Please design the cover for a control box that rides on a carriage. The box stands on a deck 262 long. Two hollow valve housings with 6 mm walls, each 50 long, 114 wide and 88 high, stand with their centres 102 either side of the middle. Each has two M3 threads in its top, 38 either side of the centreline. Between them is a tray of servo drives, open at the top, whose front and rear walls reach 87.5 high.

The cover closes the top and the housings' outer ends: the housing at -102 is open there, and the one at 102 has a window for cables. Air hoses of 6 mm pass through it at three places, in grommets that need 9 mm holes, all 20 ahead of the centreline, at -107, -30 and 97 along the deck. Under the outer two the housings have 13 mm holes. It must come off for work on the drives. Two energy chains cross over the box from front to rear, one above each housing, with their undersides 140 to 147 above the deck. The two heads in front of the box can be run out until about 190 is free there. Dust and the odd chip fall on it. Volume is 60 a year.

Front and rear are already closed, so the cover needs only a top and two ends: a U of sheet. At sixty a year a laser and a press brake do this without tools of its own. I take 2 mm 5052, which bends well, with an inside radius of 2, and anodise it.

The U is 262 long outside, which leaves 2 mm between each leg and the valve housing behind it, so it drops on easily before the chains are fitted. The 2 mm slots face front and rear, so what falls on the top does not drop into them. The top rests on the housings at 88 and clears the tray's walls by 0.5. The legs stop 0.5 above the deck; that way the housings alone set the height.

Four M3 button screws hold it, through plain 3.4 holes. The three 9 mm hose holes are cut in the flat with them. The hoses have to be released from the valves before the cover can be taken right away. Nor can it then go straight up: its legs need 87.5 to clear the housings, and the chains leave only 50 to 57 above it. So run both heads right out, then switch off the power, shut off the air and vent it. The valves are inside the housings, so take out the four screws and lift the cover as far as the hoses and chains let it; the hoses slide through their grommets. Reach in with a hose release tool, under the raised leg at -102 and over the tray's front wall, free the hoses from both valves and draw them out upward. Then hold the cover a few millimetres clear of the housings, slide it forward by its width of 114 and take it out sideways.

The model, in build123d:

```python
"""Box lid."""

import math
from dataclasses import dataclass
from build123d import *

UP = Vector(0, 0, 1)
REAR = Vector(1, 0, 0)
FAR = Vector(0, 1, 0)
HERE, CUT = Location(), Mode.SUBTRACT
BED_HEIGHT = 860
SHEET = 2
RAIL_SEAT = 65
RUNNER_H = 24
CARRIAGE_T = 18
CARRIAGE_Z = RAIL_SEAT + RUNNER_H
BASE_Z = CARRIAGE_Z + CARRIAGE_T
BASE_T = 21
MIDDLE = 357
DECK_Z = BASE_Z + BASE_T
UPRIGHT_H = 82
TOP_Z = DECK_Z + UPRIGHT_H
TOP_T = 12
HEAD_PITCH = 204
HEAD_Y = (MIDDLE - HEAD_PITCH / 2, MIDDLE + HEAD_PITCH / 2)
BOX_Z, BOX_L, BOX_W, BOX_H = TOP_Z + TOP_T, HEAD_PITCH + 58, 114, 90
VALVE_BOX_H = BOX_H - SHEET
HOSE_PORT = (-20, -5)
THREAD = {2.5: (0.45, 2.9, 4.5, 5.5, 2), 3: (0.5, 3.4, 5.5, 6.5, 2.5), 4: (0.7, 4.5, 7, 8, 3),
          5: (0.8, 5.5, 8.5, 10, 4), 6: (1, 6.6, 10, 11, 5), 8: (1.25, 9, 13, 15, 6)}


def spots(facing, points):
    """Places at the points, with z along facing."""
    return [Plane(origin=point, z_dir=facing).location for point in points]


def both(size):
    return (-size, size)


def within(outer, inner):
    return [a * b for a in outer for b in inner]


BED = Pos(0, 0, BED_HEIGHT)
BOX = BED * Pos(0, MIDDLE, BOX_Z)
VALVE_BOXES = [BED * Pos(0, y, BOX_Z) for y in HEAD_Y]
LID_PORTS = spots(UP, [(HOSE_PORT[0], y + HOSE_PORT[1], BOX_H) for y in (-HEAD_PITCH / 2, -25, HEAD_PITCH / 2)])


@dataclass
class Screws:
    """Like screws. Their spots lie on the tapped face, z toward the heads; grip is from there to the screw's origin."""
    name: str
    m: float
    length: float
    grip: float
    spots: list
    kind: str = "ISO4762"


BUTTON = "ISO7380"
SUNK = "ISO10642"


def grid(facing, xs, ys, zs):
    return spots(facing, [(x, y, z) for x in xs for y in ys for z in zs])


LID_SCREWS = Screws("Box lid screw", 3, 8, SHEET, grid(UP, both(38), [0], [VALVE_BOX_H]), BUTTON)


def boss(places, d, start, end, mode=Mode.ADD):
    with Locations(*within(places, [Pos(0, 0, (start + end) / 2)])):
        Cylinder(d / 2, abs(end - start), mode=mode)


def hole(places, d, start, end):
    boss(places, d, start, end, CUT)


def outline(plane, corners):
    """A sketch through corners (u, v) or (u, v, radius)."""
    with BuildSketch(plane) as sketch:
        Polygon(*[corner[:2] for corner in corners], align=None)
        for u, v, radius in (corner for corner in corners if len(corner) == 3 and corner[2]):
            fillet(sketch.vertices().sort_by_distance((u, v, 0))[0], radius)
    return sketch.sketch


def prism(axis, corners, start, end, mode=Mode.ADD):
    """An outline extruded along "x" (corners in y, z), "y" (x, z) or "z" (x, y)."""
    plane, way = {"x": (Plane.YZ, REAR), "y": (Plane.XZ, FAR), "z": (Plane.XY, UP)}[axis]
    extrude(outline(Plane(way * start, plane.x_dir, plane.z_dir), corners), end - start, dir=way, mode=mode)


def mirrored(half):
    """The whole of an outline that is symmetric about u = 0."""
    return half + [(-corner[0], *corner[1:]) for corner in reversed(half)]


def seen(screws, units, piece):
    """The spots of screws that are laid out in the units, as a piece at its own place has them."""
    return within([piece.inverse()], within(units, screws.spots))


def clear(screws, thick, units=(HERE,), piece=HERE, start=0):
    """Clearance holes up to thick above the tapped face, with the counterbore or countersink of the heads."""
    places, (_, wide, _, counterbore, _) = seen(screws, units, piece), THREAD[screws.m]
    hole(places, wide, start, thick)
    if screws.kind == SUNK and thick >= screws.grip:
        rim = 1.12 * screws.m + thick - screws.grip
        with Locations(*within(places, [Pos(0, 0, thick - (rim - wide / 2) / 2)])):
            Cone(wide / 2, rim, rim - wide / 2, mode=CUT)
    elif thick > screws.grip:
        hole(places, counterbore, screws.grip, thick)


def channel(wide, high, t):
    """Section of a sheet bent to a U: the web lies on v = 0 and the legs reach to high."""
    inside = math.copysign(t, high)
    half = [(wide / 2, 0, 2 * t), (wide / 2, high), (wide / 2 - t, high), (wide / 2 - t, inside, t)]
    return mirrored(half)


with BuildPart() as lid:
    prism("x", [(u, v + BOX_H, *rest) for u, v, *rest in channel(BOX_L, 0.5 - BOX_H, SHEET)], *both(BOX_W / 2))
    clear(LID_SCREWS, SHEET, VALVE_BOXES, BOX)
    hole(LID_PORTS, 9, -SHEET, 0)

result = lid.part
```
